One lever of a cable cutter carries the lower blade and the upper handle; 20,000 a year. From the pivot on the joint face (X toward the handles, this lever's plate at Z > 0), it meets a crossing lever that swings from 4° past shut to 50° open, its 24 mm wide plate ending on a line through (12.9, 5.4) at 84°, and behind that a lug, 3.5 mm to each side of the joint face, with its stop face at Y = −12 from X = 14.4 to 20.5; an 8.48 mm journal with a 13.5 mm head; half a 13.5 mm coil of 1.2 mm wire with a 7 mm tangential leg; a latch, 4.8 mm between cheeks, on a 3 mm pin at (21.5, 6.7), whose pip swings 65° from (15.8, 6.2); and a moulded handle from (26.4, 4.1) at −15°, 121.5 mm long, its centreline offset 0, −0.5, −2.5, −6.8, −13 and −18 mm every 24 mm. It cuts 18 mm copper cable under 300 N at 100 mm, in damp vans.

The lever must turn 300 N at the hand into 300 × 100 / 22.5 = 1.3 kN on an 18 mm cable. I forge it in 42CrMo4, mill and grind the joint, harden the blade and plate it with chrome against damp.

The blade reaches 33 mm from the pivot, with a 32° bevel and a hollow edge that holds the cable in. It runs into its throat with a 2 mm radius, as a sharp corner there would start a crack.

The plate is 6 mm thick. A 1 mm recess lowers the bolt head, and a 2.6 mm groove round an 11.5 mm hub takes half the spring. The hub keeps 5 mm of bore on the journal.

Behind the plate, the neck is milled to 4.6 mm so that the latch fits astride it, with two shallow seats for the pip. A heel on the other side of the joint face centres the tang in its handle. Its milled faces stop the other lever at 50° open and 4° past shut.

The part in CadQuery (millimetres):

```python
"""Front lever."""

import cadquery as cq
from math import atan, cos, radians, sin, sqrt, tan


def frame(x, y, angle=0):
    """A frame shifted in the XY plane and turned about Z."""
    return cq.Location((x, y, 0), (0, 0, 1), angle)


def spots(place, *points):
    """Points of a shifted and turned frame, in the frame outside it."""
    return [(place * frame(*point)).toTuple()[0][:2] for point in points]


HEAD_ANGLE = 30  # head to handles
OPEN, SQUEEZE = 50, 4  # degrees from latched to the open and the shut stop; open, an 18 mm cable lies deep in the blades
DRAFT, EDGE_R, CORNER_R = 7, 1, 2  # a forging die fills no sharper corners on tips and lugs
PLATE_T, PLATE_HALF, PLATE_BACK, PLATE_R = 6, 12, 14.2, 3
TIP_X, TIP_HALF, TIP_T = -33, 8.5, 1.8
TAPER_X, THIN_X = -5, -8  # from here to its tip the blade narrows, and thins
HOLLOW_AT, HOLLOW_R, BEVEL = (-16, 40), 39.8, 32  # the cutting edge
THROAT_X, THROAT_ANGLE, THROAT_DRAFT, THROAT_R = -10.5, 76, 12, 2
THROAT = cq.Plane(frame(THROAT_X, 0, THROAT_ANGLE) * cq.Location((0, 0, 0), (1, 0, 0), THROAT_DRAFT - 90))
PANEL_AT, PANEL, PANEL_DEPTH = (10.2, 1), (3.4, 17), 0.4
RECESS_D, RECESS_DEPTH = 15, 1
SEAT = PLATE_T - RECESS_DEPTH
HUB_D, GROOVE_W, GROOVE_DEPTH, FLOOR_R = 11.5, 3, 2.6, 0.5  # the spring lies round two hubs, which bear on the bolt up to the joint face
GROOVE_R = (HUB_D + GROOVE_W) / 2
WIRE_D = 1.2
COIL_R = 6.75
LEG_L = 7
SLOT_X = COIL_R + (WIRE_D - GROOVE_W) / 2  # a leg bears on its slot's outer wall
SLOT_FROM, SLOT_TO = sqrt(GROOVE_R ** 2 - SLOT_X ** 2), LEG_L + WIRE_D
BORE_D = 8.5
UPPER_ANGLE = 15
UPPER_MOUTH = frame(20.8, 16.7, UPPER_ANGLE)
UPPER_ROOT = frame(0, 0, -HEAD_ANGLE) * UPPER_MOUTH
END_R = 3.5
ROW_STEP = 12
UPPER_ROWS = [(-5.5, 5.5), (-6.5, 6), (-7.5, 6.5), (-8.5, 6), (-9.5, 4.5), (-11, 2.5), (-13.5, 0), (-16.5, -3), (-20, -6), (-22.5, -9), (-24, -12)]
TANG_FROM, TANG_L, TANG_H, TANG_HALF_W = 1.5, 117.5, (9.2, 8), 5.6
KEY_ROWS, DIMPLE_D, DIMPLE_DEPTH = (2, 3), 3, 0.6  # dimples in each side of a tang; the handle fills these and can't be pulled off
UPPER_STAYS = (4, 6)
PIN_AT = (21.5, 6.7)
PIN_D = 3
PIN = frame(*PIN_AT, UPPER_ANGLE - HEAD_ANGLE)  # square to the grip's mouth
CATCH_AT, CATCH_ANGLE = (12.9, 5.4), 84  # the rear cheek bears on the rear plate's back, with its corner past centre
CATCH = frame(*CATCH_AT, CATCH_ANGLE)
LATCH_SLOT = 4.8
RELEASE = 65  # degrees that the latch swings
PIP_AT = (15.8, 6.2)
PIP_R = 2
DETENTS = [PIP_AT, *spots(frame(*PIN_AT, -RELEASE), (PIP_AT[0] - PIN_AT[0], PIP_AT[1] - PIN_AT[1]))]  # its seats in the neck, latched and released
DETENT_DEPTH = 0.3  # the pip still presses there
STEP_X, HEEL_X, HEEL_T = 12.7, 14.4, 5.8  # the heels rise to each side of the joint face and centre the tangs on it
ROOT_L, ROOT_HALF = 4.5, 4.8  # inside the grip's mouth
NECK_T, NECK_RELIEF, RELIEF_X, LATCH_ROOM = LATCH_SLOT, 0.2, 12, 5.1  # the front neck is milled thin for the latch
SHOULDER_R = THROAT_R  # where the thin neck meets the heel behind the pin
FRONT_ROOT = spots(UPPER_ROOT, (-0.5, -ROOT_HALF), (ROOT_L, -ROOT_HALF), (ROOT_L, ROOT_HALF))
FRONT_NECK = [(8, -10.3), (14, -10.3), *FRONT_ROOT, (15.5, PLATE_HALF), (8, PLATE_HALF)]
LUG_X = 21.5
FRONT_LUG_T = 1.5
LUG_STOCK = 1
SHUT_STOP = frame(0, 0, SQUEEZE) * frame(14, -PLATE_HALF)
FORGED_STOP = [(x, x * tan(radians(SQUEEZE)) - PLATE_HALF - LUG_STOCK) for x in (HEEL_X, LUG_X)]
FRONT_LUG = [*FORGED_STOP, (LUG_X, 0), (HEEL_X, 0)]
FRONT_HEEL = [*FORGED_STOP, (LUG_X, -3.2), *FRONT_ROOT, (22, 10.2), (20.5, 4), (HEEL_X, -1.5)]
OPEN_STOP = frame(0, 0, -OPEN) * CATCH  # where the rear plate's back meets the front heel
RELIEF_D, STOP_L = 6, 14  # milled reliefs along the stops
CORNER_RELIEF, CORNER_DEPTH = *spots(SHUT_STOP, (-0.8, 0.8 - RELIEF_D / 2)), 1  # keeps the front plate's corner off the rear lug's foot


def rounded(points, radius):
    """A polygon with round corners."""
    outline = cq.Face.makeFromWires(cq.Wire.makePolygon([cq.Vector(*point) for point in points], close=True))
    return outline.fillet2D(radius, outline.Vertices())


def disc(radius, x=0, y=0):
    return cq.Face.makeFromWires(cq.Wire.makeCircle(radius, cq.Vector(x, y, 0), cq.Vector(0, 0, 1)))


def drafted(face, height, angle, edge_r=0):
    """A pad above or below the parting plane, with draft and a round edge."""
    part = cq.Workplane(obj=face).extrude(abs(height), taper=angle)
    if edge_r:
        part = part.faces(">Z").edges().fillet(edge_r)
    return part if height > 0 else part.mirror("XY")


def forged_pad(points, height):
    return drafted(rounded(points, CORNER_R), height, DRAFT, EDGE_R)


def oval(x, y0, y1, half_w, angle):
    """A full oval across X, whose halves lean in from the parting plane."""
    y, half, top = (y0 + y1) / 2, (y1 - y0) / 2, half_w * 16 / 15
    lean = half - top * tan(radians(angle))
    poles = [(-half, 0), (-lean, top), (-0.85 * lean, top), (0.85 * lean, top), (lean, top), (half, 0)]
    return cq.Wire.assembleEdges(
        [cq.Edge.makeBezier([cq.Vector(x, y + v, side * z) for v, z in poles]) for side in (1, -1)]
    )


def bar(rows, start, end, angle):
    """A smooth bar through rows (y0, y1, half width), cut square at its start and rounded at its end."""
    curve = cq.Edge.makeSpline(
        [cq.Vector(*row) for row in rows], parameters=[float(i * ROW_STEP) for i in range(len(rows))]
    )
    end_r = END_R * (rows[-1][1] - rows[-1][0]) / ROW_STEP

    def at(x, shut=0):
        y0, y1, half_w = curve.positionAt(x, mode="parameter").toTuple()
        return oval(x, y0 + shut * end_r, y1 - shut * end_r, half_w * (1 - 0.7 * shut), angle)

    body = cq.Solid.makeLoft([at(start + (end - end_r - start) * i / 24) for i in range(25)])
    cap = cq.Solid.makeLoft([at(end - end_r * (1 - sin(radians(a))), 1 - cos(radians(a))) for a in (0, 30, 60, 90)])
    return cq.Workplane(obj=body).union(cq.Workplane(obj=cap))


def tang_rows(rows):
    """The tang follows the middle of its grip and tapers toward the end."""
    heights = [TANG_H[0] + (TANG_H[1] - TANG_H[0]) * i / (len(rows) - 1) for i in range(len(rows))]
    return [((a + b - h) / 2, (a + b + h) / 2, TANG_HALF_W) for (a, b), h in zip(rows, heights)]


def tang(rows, stays):
    above = 0.1
    dimple = drafted(disc(DIMPLE_D / 2), -DIMPLE_DEPTH - above, 2 * DRAFT, FLOOR_R).translate((0, 0, TANG_HALF_W + above))
    part = bar(tang_rows(rows), TANG_FROM, TANG_L, DRAFT)
    for i in KEY_ROWS + stays:
        for side in (dimple, dimple.mirror("XY")):
            part = part.cut(side.translate((i * ROW_STEP, sum(rows[i]) / 2, 0)))
    return part


def throat_front():
    """All the space in front of the throat."""
    return cq.Workplane(THROAT).rect(300, 300).extrude(300)


def gullet():
    """The room over the hollow bevel, in front of the throat."""
    slope, below, above = tan(radians(BEVEL)), 4, 8
    cone = cq.Solid.makeCone(HOLLOW_R - below / slope, HOLLOW_R + above / slope, below + above)
    return (
        cq.Workplane(obj=cone)
        .rotate((0, 0, 0), (0, 0, 1), 90)
        .translate((*HOLLOW_AT, -below))
        .intersect(throat_front())
        .edges()
        .filter(lambda e: e.BoundingBox().zlen > 1 and e.Center().y < HOLLOW_AT[1])
        .fillet(THROAT_R)
    )


def land():
    """The blunt land that the edge is forged with; it runs round into the throat."""
    above = 8
    face = disc(HOLLOW_R - 0.4, *HOLLOW_AT).intersect(throat_front().val()).Faces()[0]
    face = face.fillet2D(THROAT_R, [min(face.Vertices(), key=lambda v: v.Y)])
    return drafted(face, above, -THROAT_DRAFT)


def bend(start, end):
    """The middle of an arc that leaves its start along the first axis."""
    dx, dy = end[0] - start[0], end[1] - start[1]
    radius, half = (dx ** 2 + dy ** 2) / (2 * dy), atan(dy / dx)
    return start[0] + radius * sin(half), start[1] + radius * (1 - cos(half))


def jaw():
    """Blade and joint plate, alike on both levers."""
    wire = (
        cq.Workplane()
        .moveTo(TAPER_X, PLATE_HALF)
        .lineTo(PLATE_BACK, PLATE_HALF)
        .lineTo(PLATE_BACK, -PLATE_HALF)
        .lineTo(TAPER_X, -PLATE_HALF)
        .threePointArc(bend((TAPER_X, -PLATE_HALF), (TIP_X, -TIP_HALF)), (TIP_X, -TIP_HALF))
        .lineTo(TIP_X, TIP_HALF)
        .threePointArc(bend((TAPER_X, PLATE_HALF), (TIP_X, TIP_HALF)), (TAPER_X, PLATE_HALF))
        .wire()
        .val()
    )
    outline = cq.Face.makeFromWires(wire)
    outline = outline.fillet2D(PLATE_R, [v for v in outline.Vertices() if v.X > 0])
    outline = outline.fillet2D(CORNER_R, [v for v in outline.Vertices() if v.X < THIN_X])
    back = (
        cq.Workplane("XZ")
        .moveTo(THIN_X, PLATE_T)
        .threePointArc(bend((THIN_X, PLATE_T), (TIP_X, TIP_T)), (TIP_X, TIP_T))
        .lineTo(TIP_X, PLATE_T + 1)
        .lineTo(THIN_X, PLATE_T + 1)
        .close()
        .extrude(PLATE_HALF, both=True)
    )
    return (
        drafted(outline, PLATE_T, DRAFT)
        .cut(back)
        .faces()
        .filter(lambda f: f.normalAt().z > 0.5)
        .edges()
        .filter(lambda e: abs(e.Center().x - THIN_X) > 0.01)  # plate and blade run smoothly into each other
        .fillet(EDGE_R)
        .cut(gullet())
        .cut(land())
    )


def spring_groove():
    """The ring round the hub, with the slot for a leg."""
    slot = (
        cq.Workplane()
        .moveTo(SLOT_X - GROOVE_W / 2, -SLOT_FROM)
        .lineTo(SLOT_X - GROOVE_W / 2, -SLOT_TO)
        .threePointArc((SLOT_X, -SLOT_TO - GROOVE_W / 2), (SLOT_X + GROOVE_W / 2, -SLOT_TO))
        .lineTo(SLOT_X + GROOVE_W / 2, -SLOT_FROM)
        .close()
        .extrude(GROOVE_DEPTH)
    )
    return (
        cq.Workplane()
        .circle(HUB_D / 2 + GROOVE_W)
        .circle(HUB_D / 2)
        .extrude(GROOVE_DEPTH)
        .union(slot)
        .faces(">Z")
        .edges()
        .fillet(FLOOR_R)
    )


def front_forging():
    (x, y), (width, length) = PANEL_AT, PANEL
    corners = [(x + i * width / 2, y + j * length / 2) for i, j in ((-1, -1), (1, -1), (1, 1), (-1, 1))]
    panel = drafted(rounded(corners, 0.6), -PANEL_DEPTH, 30).translate((0, 0, PLATE_T))  # sunken panel
    return (
        jaw()
        .union(forged_pad(FRONT_NECK, HEEL_T))
        .union(forged_pad(FRONT_LUG, FRONT_LUG_T))
        .union(forged_pad(FRONT_HEEL, -HEEL_T))
        .union(cq.Workplane(obj=tang(UPPER_ROWS, UPPER_STAYS).val().moved(UPPER_ROOT)))
        .cut(panel)
    )


def neck_cuts():
    # seat of the latch's front cheek
    seat = (
        cq.Workplane(origin=(0, 0, NECK_T))
        .polyline([(STEP_X, 15), (STEP_X, -15), *spots(PIN, (LATCH_ROOM, -20), (LATCH_ROOM, 10))])
        .close()
        .extrude(PLATE_T)
        .faces("<Z")
        .edges()
        .fillet(FLOOR_R)
    )
    # room for its rear cheek, and the open stop
    stop = (
        cq.Workplane(cq.Plane(OPEN_STOP))
        .workplane(offset=NECK_RELIEF)
        .moveTo(STOP_L / 2, RELIEF_D / 2)
        .slot2D(STOP_L + RELIEF_D, RELIEF_D)
        .extrude(-2 * HEEL_T)
    )
    cheek = (
        cq.Workplane(origin=(0, 0, NECK_RELIEF))
        .polyline([(RELIEF_X, 15), (RELIEF_X, 0), PIN_AT, (PIN_AT[0], 15)])
        .close()
        .extrude(-2 * HEEL_T)
        .union(stop)
        .faces(">Z")
        .edges()
        .fillet(FLOOR_R)
    )
    # in which that cheek swings round the pin
    room = (
        cq.Workplane(cq.Plane(PIN))
        .workplane(offset=NECK_RELIEF)
        .moveTo(0, LATCH_ROOM)
        .slot2D(4 * LATCH_ROOM, 2 * LATCH_ROOM, 90)
        .extrude(-2 * HEEL_T)
        .faces(">Z")
        .edges()
        .fillet(SHOULDER_R)
    )
    relief = (
        cq.Workplane(origin=(*CORNER_RELIEF, -CORNER_DEPTH))
        .circle(RELIEF_D / 2)
        .extrude(2 * PLATE_T)
        .faces("<Z")
        .edges()
        .fillet(FLOOR_R)
    )
    part = seat.union(cheek).union(room).union(relief)
    pip = cq.Workplane().sphere(PIP_R).rotate((0, 0, 0), (1, 0, 0), 90)
    for at in DETENTS:
        part = part.union(pip.translate((*at, NECK_RELIEF + DETENT_DEPTH - PIP_R)))
    return part


def make_front_lever():
    shut_stop = (
        cq.Workplane(cq.Plane(SHUT_STOP))
        .moveTo(STOP_L / 2, -RELIEF_D / 2)
        .slot2D(STOP_L + RELIEF_D, RELIEF_D)
        .extrude(PLATE_T, both=True)
    )
    recess = (
        cq.Workplane(origin=(0, 0, SEAT))
        .circle(RECESS_D / 2)
        .extrude(2 * RECESS_DEPTH)
        .faces("<Z")
        .edges()
        .fillet(FLOOR_R)
    )
    bore = cq.Workplane().circle(BORE_D / 2).extrude(2 * PLATE_T, both=True)
    pin_hole = cq.Workplane().moveTo(*PIN_AT).circle(PIN_D / 2).extrude(2 * PLATE_T, both=True)
    return (
        front_forging()
        .cut(neck_cuts())
        .cut(shut_stop)
        .cut(spring_groove())
        .cut(recess)
        .cut(bore)
        .cut(pin_hole)
    )


result = make_front_lever()
```
